This cover closes the underside of a small drone's body; 50,000 a year. Datum: centre line, seam plane, y = 0 at 27 mm behind the front of the body's outline at the seam, y toward the tail. Sizes in mm.

- Body's outline at the seam, outside its walls: 34 wide in front, 44.3 from y = -18 to 8, 38.7 at the tail, y = 78.
- Body screws, 1.7: (±13, -21) and (±24.5, 65). The rear bosses, 3.8 across, reach 1 below the seam.
- A battery 33 wide slides in from the tail, its underside 4.8 below the seam, with a key rib 1.2 x 2 at x = 12.2. Its latch bolt drops 1.7 and ends at y = 75.3.
- Video module, 2 W, heat spreader down: seats 9.8 below the seam, screws (9, 53) and (-9, 13).
- Downward camera, lens 6 across: same seat height, screws (±7.5, -9).
- Hinge straps screw on at (±14.7, 50.3), 15.2 below the seam, and pull sideways with up to 70 N.
- Driver access at (±12, 70.5).
- Folded arms rest against its sides at x = ±22.8, y = -4 to 0.

Everything stands on one floor, so a single ABS moulding with 1.2 mm walls replaces separate brackets. The sides lean 3° to leave the mould.

Two rails at x = ±14.7 carry the battery above the modules. Ten slots, 15 x 1.5 mm, lie under the video module's heat spreader. The lens looks out through a flared hole.

The hinge straps load the floor sideways. Each sits over a 4.4 mm peg, 1.5 mm high, which takes the force in place of the screw. The rails and a cross rib at y = 65 lead it to the rear screw tabs, which are 2.4 mm thick and socketed 1 mm over the body's bosses.

The front screws sit in deep wells, so short screws reach the seam. Behind the bolt stands a catch with 0.6 mm of play. A notch at the mouth passes the battery's key rib. A pack turned over has the 2 mm rib on top, where the body's roof leaves 0.3 mm and refuses it. A pad on each side stops the folded arm.

The part in FreeCAD (millimetres):

```python
"""Belly cover. z up, with the seam at z = 32; x to the right as seen from the front."""

import math
import FreeCAD as App
import Part
from FreeCAD import Vector

WALL = 1.2
DRAFT = 1.0
FINE_DRAFT = 0.6  # ribs, bosses and screw wells
GAP = 0.2  # between pieces that move
FIT = 0.1  # between pieces that don't
FAR = 200  # reach of a trimming cut
SCREW = 1.7
PILOT, PILOT_DEPTH = 0.8, 4.6  # the first as a share of the screw's diameter
BOSS_D, CLEAR_D, HEAD_ROOM_D, CUP_D = 3.8, 2.0, 3.8, 6.2
RIM_Z = 59
SEAM_Z = 32
BELLY_Z = 16.8
WAIST, TAIL = (21.2, 8), (18.4, 77)
HULL_LEAN = -2
BULKHEAD_Y, CHEST = -18, (17, -27)
SHELL_SCREWS = [(20, -43), (12, 70.5)]
BELLY_SCREWS, BELLY_TAB = [(13, -21), (24.5, 65)], (6, 2.4, 1)  # width, thickness and socket depth of the rear tabs
VENTS, VENT_PITCH, VENT = 10, 3.4, (15, 1.5)  # belly vents
BELLY_LEAN, BELLY_CHAMFER, RAIL_X = 3, 2.5, 14.7
REAR_PIVOT = (28.4, 54)
REAR_Z = 19.3
ARM_W = 11.6
STRAP_L = 14.2
PEG_D = 4.4
PEG_H = 1.5
REAR_STRAP = 195
PACK_W, PACK_Y, PACK_Z = 33, (-4, 86), (27.2, 57.5)
MOUTH_CHAMFER = 0.6
PACK_KEY_X, PACK_KEY = 12.2, (1.2, 2)  # a rib off the centre lets the pack in one way up only
LATCH_W = 9
LATCH_Y = (71.9, 84.3)
LATCH_PLAY = 0.6
BOLT_Y = (LATCH_Y[0], 75.3)
MODULE_SEAT_Z = 22.2
VIDEO_Y = 33
VIDEO_SCREWS = [(9, 20), (-9, -20)]
FLOW_Y = -9
FLOW_SCREW_X = 7.5
FLOW_LENS_D = 6


def tan(degrees):
    return math.tan(math.radians(degrees))


def polar(r, degrees, about=(0, 0)):
    return about[0] + r * math.cos(math.radians(degrees)), about[1] + r * math.sin(math.radians(degrees))


HULL_FLARE = (RIM_Z - SEAM_Z) * tan(-HULL_LEAN)
REAR_PEG = polar(STRAP_L, REAR_STRAP, REAR_PIVOT)


def outline(corners, z, inset=0.0):
    """A polygon of (x, y) or (x, y, radius) at height z, anticlockwise, with its sides moved in by inset."""
    points = [Vector(c[0], c[1], z) for c in corners]
    runs = []
    for k, corner in enumerate(corners):
        a = (points[k] - points[k - 1]).normalize()
        b = (points[(k + 1) % len(points)] - points[k]).normalize()
        turn = math.atan2(a.cross(b).z, a.dot(b))
        inward = Vector(-(a + b).y, (a + b).x, 0).normalize()
        p = points[k] + inward * (inset / math.cos(turn / 2))
        if len(corner) == 2:
            runs.append([p])
            continue
        r = max(corner[2] - inset * math.copysign(1, turn), 0.1)
        reach, sag = r * math.tan(abs(turn) / 2), r * (1 / math.cos(turn / 2) - 1)
        runs.append([p - a * reach, p + inward * math.copysign(sag, turn), p + b * reach])
    edges = []
    for before, run in zip(runs[-1:] + runs, runs):
        edges.append(Part.LineSegment(before[-1], run[0]).toShape())
        if len(run) == 3:
            edges.append(Part.Arc(*run).toShape())
    return Part.Wire(edges)


def whole(half):
    """A half outline and its mirror image across x = 0."""
    return [*half, *((-c[0], *c[1:]) for c in reversed(half) if c[0])]


def pairs(points):
    return [(side * x, y) for x, y in points for side in (1, -1)]


def span(x0, x1, y0, y1, r=None):
    return [(*p, r) if r else p for p in ((x0, y0), (x1, y0), (x1, y1), (x0, y1))]


def rect(w, h, r=None, at=(0, 0)):
    return span(at[0] - w / 2, at[0] + w / 2, at[1] - h / 2, at[1] + h / 2, r)


def stack(corners, levels):
    """A ruled loft of one outline through (height, inset) levels."""
    return Part.makeLoft([outline(corners, z, inset) for z, inset in levels], True, True)


def prism(corners, z0, z1, lean=DRAFT):
    """An outline at z0, drawn to z1 with its sides leaning in."""
    if not lean:
        return Part.Face(outline(corners, z0)).extrude(Vector(0, 0, z1 - z0))
    return stack(corners, [(z0, 0), (z1, abs(z1 - z0) * tan(lean))])


def posts(points, d, z0, z1, lean=DRAFT):
    """Round posts or holes, d across at z0 and leaning in toward z1."""
    r, h = d / 2, abs(z1 - z0)
    way = Vector(0, 0, math.copysign(1, z1 - z0))
    if not lean:
        return [Part.makeCylinder(r, h, Vector(x, y, z0), way) for x, y in points]
    return [Part.makeCone(r, r - h * tan(lean), h, Vector(x, y, z0), way) for x, y in points]


def holes(points, d, z0, z1):
    return posts(points, d, z0, z1, 0)


def bosses(body, points, z0, z1, depth=PILOT_DEPTH, screw=SCREW, d=BOSS_D):
    """The body with screw bosses from z0 out to z1, d across at the tip, with pilot holes and their lead-in."""
    way = math.copysign(1, z0 - z1)
    body = body.fuse(posts(points, d, z1, z0, -FINE_DRAFT))
    body = body.cut(holes(points, screw * PILOT, z1, z1 + way * depth))
    return body.cut(posts(points, screw, z1, z1 + way * 0.3, 35))


def profile_x(corners, reach=FAR):
    """A side view (y, z), drawn to both sides along x."""
    points = [Vector(-reach, y, z) for y, z in corners]
    return Part.Face(Part.makePolygon(points + points[:1])).extrude(Vector(2 * reach, 0, 0))


CHEST_LINE = [(*CHEST, 2), (WAIST[0] + HULL_FLARE, BULKHEAD_Y)]


def strap_pegs(body, points, face, way):
    """Pegs for the hinge straps, standing on a face of the cover, with the pilots for their screws"""
    return bosses(body, points, face - way * GAP, face + way * PEG_H, d=PEG_D)


BELLY_LINE = whole([*CHEST_LINE, (WAIST[0] + HULL_FLARE, WAIST[1]), (TAIL[0] + HULL_FLARE, TAIL[1] + HULL_FLARE, 5 + HULL_FLARE)])
VIDEO_SPOTS = [(x, VIDEO_Y + y) for x, y in VIDEO_SCREWS]
FLOW_SPOTS = pairs([(FLOW_SCREW_X, FLOW_Y)])


def belly_room():
    knee = (SEAM_Z - BELLY_Z - BELLY_CHAMFER) * tan(BELLY_LEAN)
    room = stack(BELLY_LINE, [(SEAM_Z, WALL), (BELLY_Z + BELLY_CHAMFER + 0.5, knee + WALL), (BELLY_Z + WALL, knee + BELLY_CHAMFER + 0.5)])
    room = room.fuse(prism(span(-PACK_W / 2 - GAP, PACK_W / 2 + GAP, TAIL[1] - 9, TAIL[1] + 4), PACK_Z[0], SEAM_Z, -DRAFT))
    room = room.fuse(profile_x([(TAIL[1], PACK_Z[0]), (TAIL[1] + 2 * MOUTH_CHAMFER, PACK_Z[0] - 2 * MOUTH_CHAMFER), (TAIL[1] + 2 * MOUTH_CHAMFER, PACK_Z[0])], PACK_W / 2 + GAP))
    notch = whole([(PACK_KEY[0] / 2 + 0.5, TAIL[1] - 3), (PACK_KEY[0] / 2 + 0.5, TAIL[1] - 0.3), (PACK_KEY[0] / 2 + 2, TAIL[1] + 1.2)])
    room = room.fuse(prism([(PACK_KEY_X + x, y) for x, y in notch], PACK_Z[0] - PACK_KEY[1] - 0.4, SEAM_Z, -DRAFT))
    room = room.fuse(posts(pairs(BELLY_SCREWS[1:]), BOSS_D + FIT, SEAM_Z - BELLY_TAB[2], SEAM_Z, -DRAFT))
    return room.removeSplitter()


knee, floor = (SEAM_Z - BELLY_Z - BELLY_CHAMFER) * tan(BELLY_LEAN), BELLY_Z + WALL
(tab_x, tab_y), (tab_w, tab_t, _) = BELLY_SCREWS[1], BELLY_TAB

# the pack's rails, and the cross rib that takes the rear straps' pull to the tabs
bars = []
for x in (RAIL_X, -RAIL_X):
    bars.append(prism(span(x - 0.6, x + 0.6, PACK_Y[0] + 2, FAR), floor - GAP, PACK_Z[0], FINE_DRAFT))
    bars.append(prism(rect(2 * 5, WALL, None, (x + math.copysign(5, x), tab_y)), floor - GAP, PACK_Z[0] - GAP, FINE_DRAFT))
bars.append(prism(rect(2 * RAIL_X, WALL, None, (0, tab_y)), floor - GAP, PACK_Z[0] - PACK_KEY[1] - 1, FINE_DRAFT))
bars += posts(pairs([REAR_PEG]), BOSS_D, BELLY_Z - PEG_H + PILOT_DEPTH + 1, floor - GAP, -DRAFT)
ribs = bars[0].fuse(bars[1:]).removeSplitter()
ribs = ribs.common(stack(BELLY_LINE, [(SEAM_Z, WALL / 2), (BELLY_Z + BELLY_CHAMFER, knee + WALL / 2), (BELLY_Z + WALL / 2, knee + BELLY_CHAMFER)]))

stop = REAR_PIVOT[0] - ARM_W / 2 + (SEAM_Z - REAR_Z) * tan(DRAFT)  # the folded rear arm lies against this pad
side = [
    prism(span(TAIL[0] - 2, tab_x + tab_w / 2, tab_y - tab_w / 2, tab_y + tab_w / 2, 1.5), SEAM_Z, SEAM_Z - tab_t),
    prism(span(WAIST[0], stop, -4, 0), SEAM_Z, SEAM_Z - 6),
]

belly = stack(BELLY_LINE, [(SEAM_Z, 0), (BELLY_Z + BELLY_CHAMFER, knee), (BELLY_Z, knee + BELLY_CHAMFER)])
belly = belly.fuse(side + [s.mirror(Vector(0, 0, 0), Vector(1, 0, 0)) for s in side]).removeSplitter()
belly = belly.cut(belly_room())
belly = belly.fuse(ribs).removeSplitter()
belly = strap_pegs(belly, pairs([REAR_PEG]), BELLY_Z, -1)
belly = belly.fuse(prism(span(-LATCH_W / 2, LATCH_W / 2, BOLT_Y[1] + LATCH_PLAY, TAIL[1]), BELLY_Z + BELLY_CHAMFER - 0.5, PACK_Z[0], FINE_DRAFT))
belly = belly.fuse(posts(pairs(BELLY_SCREWS[:1]), CUP_D, SEAM_Z, floor - GAP, -FINE_DRAFT)).removeSplitter()
belly = belly.cut(posts(pairs(BELLY_SCREWS[:1]), HEAD_ROOM_D, SEAM_Z - WALL, BELLY_Z - 1, -FINE_DRAFT))
belly = belly.cut(holes(pairs(BELLY_SCREWS), CLEAR_D, SEAM_Z, SEAM_Z - tab_t))
belly = belly.cut(holes(pairs(SHELL_SCREWS[1:]), HEAD_ROOM_D, BELLY_Z, floor + 1))  # with the pack out, a driver reaches the top shell's screws
belly = bosses(belly, VIDEO_SPOTS + FLOW_SPOTS, floor - GAP, MODULE_SEAT_Z, 4.5)
belly = belly.cut(posts([(0, FLOW_Y)], FLOW_LENS_D + 0.6, floor + FIT, BELLY_Z - FIT, -35))
belly = belly.cut([
    prism(rect(*VENT, 0.6, (0, VIDEO_Y + (k - (VENTS - 1) / 2) * VENT_PITCH)), BELLY_Z - 1, floor + 1, 0)
    for k in range(VENTS)
])

result = belly.removeSplitter()
Part.show(result)
```
